Folding propeller blades on a drone swing on two upright bushes. A yoke holds the bushes' lower ends. This part holds the upper ends and ties them to each other and to the motor shaft. Take the shaft's axis as centre and the part's lower face as zero height.

- Bushes: 30 mm to each side of the shaft, 7.95 mm across, rising to +1.5 mm.
- An M4 button-head screw goes down through each bush into the yoke.
- Two 4 mm posts of the yoke end at zero height, 14.5 mm to each side, and carry the part.
- The shaft's tip is 5 mm across and rises to +3 mm.
- At 6,200 rpm each blade pulls outward with 2.2 kN, half of it on the upper end of its bush.
- It is exposed to rain and fertiliser spray, and has to keep the rotor in balance.
- 6,000 are needed every year.

Both blades pull outward, so the part is a tie with 1.1 kN at each end. I mill it from 7075 bar and anodise it.

The bar is 3 mm thick and 9 mm wide, and widens to 12 mm round the 5.1 mm hole for the shaft's tip. That hole is the weakest place: 1,100 N / (6.9 × 3 mm) = 53 MPa. The bushes pull 0.75 mm below the bar's middle, which can add up to 80 MPa in bending. The alloy yields at about 500.

Each bush enters a seat 8 mm across and 1.5 mm deep, which bears 1,100 / (8 × 1.5) = 92 MPa. The pull thus goes from bush to bridge by form, and the screw passes through a loose 4.5 mm hole.

Round bosses, 17 mm across, stand 1.5 mm proud. They put back the height that the seats take away, and keep the screw heads out of standing water. The part is symmetrical, for balance.

The part in build123d (millimetres):

```python
"""Bridge."""

from build123d import *

SIDES = (1, -1)
M4_CLEAR = 4.5
PIVOT_R = 30
BOSS_D = 17
BUSH_SEAT_D = 8
BUSH_SEAT = 1.5
BRIDGE_T, BRIDGE_BOSS, BRIDGE_W, BRIDGE_MID_D, BRIDGE_BLEND, TIP_HOLE = 3, 1.5, 9, 12, 4, 5.1
UP = (Align.CENTER, Align.CENTER, Align.MIN)
PIVOTS = [(PIVOT_R * s, 0) for s in SIDES]


def bridge_outline():
    with BuildSketch() as plan:
        Rectangle(2 * PIVOT_R, BRIDGE_W)
        Circle(BRIDGE_MID_D / 2)
        with Locations(*PIVOTS):
            Circle(BOSS_D / 2)
        fillet(plan.vertices().filter_by(lambda v: abs(abs(v.Y) - BRIDGE_W / 2) < 0.01), BRIDGE_BLEND)
    return plan.sketch


with BuildPart() as bridge:
    extrude(bridge_outline(), BRIDGE_T, dir=(0, 0, 1))
    with Locations(*PIVOTS):
        Cylinder(BOSS_D / 2, BRIDGE_T + BRIDGE_BOSS, align=UP)
        Cylinder(BUSH_SEAT_D / 2, BUSH_SEAT, align=UP, mode=Mode.SUBTRACT)
        Cylinder(M4_CLEAR / 2, BRIDGE_T + BRIDGE_BOSS, align=UP, mode=Mode.SUBTRACT)
    Cylinder(TIP_HOLE / 2, BRIDGE_T, align=UP, mode=Mode.SUBTRACT)

result = bridge.part
```
